Turning this ring by hand zooms a projector lens: 20° each way must slide the rear lens cell 3.2 mm in all. It runs on a fixed barrel; from the barrel's flange along the axis, the barrel is 43.1 mm in diameter at z = 5.3 and tapers 0.6° toward the front, two fixed 2.5 mm pins stand opposite each other at z = 10 out to radius 24, and the cell's two 2.5 mm pins, in line with them, reach radius 23.6 and travel between z = 18.4 and 21.6, pushed rearward by a 2.2 N spring. A felt ring touches the ring's rear end at z = 5.3. The finger reaches in through a funnel-shaped case opening, a quarter turn from the pins and centred on z = 30: 53 mm across and 15 mm along the axis at the case's outer face, narrowing to 41 mm and 9.4 mm at its throat; its inner end is 39.3 mm from the axis and the case's outer face 43 mm. 50,000 a year, indoors.

The ring needs a bearing, a cam, a stop and a handle, and a polycarbonate moulding gives all four in one piece.

- The bore follows the barrel's taper with 0.1 mm of radial play. The wall is 1.7 mm at the rear and 2.3 mm in front.
- Two level slots run on the fixed pins. They keep the ring from sliding along the barrel, and their ends stop it at 20° each way.
- Two slanted slots drive the cell, rising about 1 in 5. They are 0.3 mm wider than the pins, as the spring keeps the pins on one flank.
- A lever 2.8 mm thick reaches 45 mm from the axis, 2 mm past the case in mid swing.
- A curved shutter of 37.8 mm radius, 90° wide, covers most of the case opening. At either end of the swing a strip about 4.5 mm wide is left open.

Side slides in the mould form the slots.

The model, in CadQuery:

```python
"""Zoom ring. Drawn in the middle of its swing. The level track holds it on the barrel, the slanted one is the cam."""

from math import atan2, cos, degrees, hypot, radians, sin, tan
import cadquery as cq

draft, wall, gap = 0.6, 2, 0.1
shank_r = 21.6
zoom_r = 23.3
lens_play = 0.1
zoom_swing, zoom_lift, guide_z, cam_z, zoom_z0, zoom_z1 = 20, 1.6, 10, 20, 5.3, 34
shutter_r = 37.8
lever_r = 45
pin_d = 2.5
cam_play = 0.3


def turned(*profile):
    """Revolves (radius, z) corners about z."""
    return cq.Workplane("YZ").polyline(profile).close().revolve(360, (0, 0, 0), (0, 1, 0))


def polar(r, angle):
    return r * cos(radians(angle)), r * sin(radians(angle))


def slope(length, angle=draft):
    return length * tan(radians(angle))


def shank(z):
    return shank_r - slope(z)


def tracks(z, r, swing, lift, play):
    """Two opposite slots in a wall of outside radius r: a pin that swings so far each way rises by lift."""
    half = r * sin(radians(swing))
    rise = lift * r / (r - 1)
    width = pin_d + play
    cutter = (
        cq.Workplane("YZ", origin=(0, 0, z))
        .slot2D(2 * hypot(half, rise) + width, width, degrees(atan2(rise, half)))
        .extrude(40)
    )
    return cutter.union(cutter.rotate((0, 0, 0), (0, 0, 1), 180))


# shutter
shutter = turned(
    (shutter_r - wall, zoom_z1),
    (shutter_r - wall + gap, zoom_z1 - 8),
    (shutter_r - gap, zoom_z1 - 8),
    (shutter_r, zoom_z1),
)
sector = (
    cq.Workplane("XY")
    .polyline([(0, 0), polar(60, -135), polar(60, -45)])
    .close()
    .extrude(8, taper=1)
    .mirror("XY")
    .translate((0, 0, zoom_z1))
)
shutter = shutter.intersect(sector)

# web
web_r = shutter_r - 1
web = (
    cq.Workplane("XY", origin=(0, 0, zoom_z1 - wall))
    .lineTo(*polar(web_r, -120))
    .threePointArc((0, -web_r), polar(web_r, -60))
    .close()
    .extrude(wall)
)

# lever
lever = (
    cq.Workplane("XY")
    .placeSketch(cq.Sketch().rect(2.8, lever_r + 1 - shutter_r).vertices().fillet(1))
    .extrude(7, taper=1)
    .mirror("XY")
    .translate((0, (1 - shutter_r - lever_r) / 2, zoom_z1))
)

body = turned(
    (0, zoom_z0),
    (zoom_r, zoom_z0),
    (zoom_r + slope(zoom_z1 - zoom_z0), zoom_z1),
    (0, zoom_z1),
)
bore = turned(
    (0, zoom_z0),
    (shank(zoom_z0) + lens_play, zoom_z0),
    (shank(zoom_z1) + lens_play, zoom_z1),
    (0, zoom_z1),
)

ring = (
    shutter.union(web)
    .union(lever)
    .union(body)
    .cut(bore)
    .cut(tracks(guide_z, zoom_r, zoom_swing, 0, 0.15))
    .cut(tracks(cam_z + 0.05, zoom_r + 0.4, zoom_swing, -zoom_lift, cam_play))  # the spring holds the pins on the rear flank
)

result = ring
```
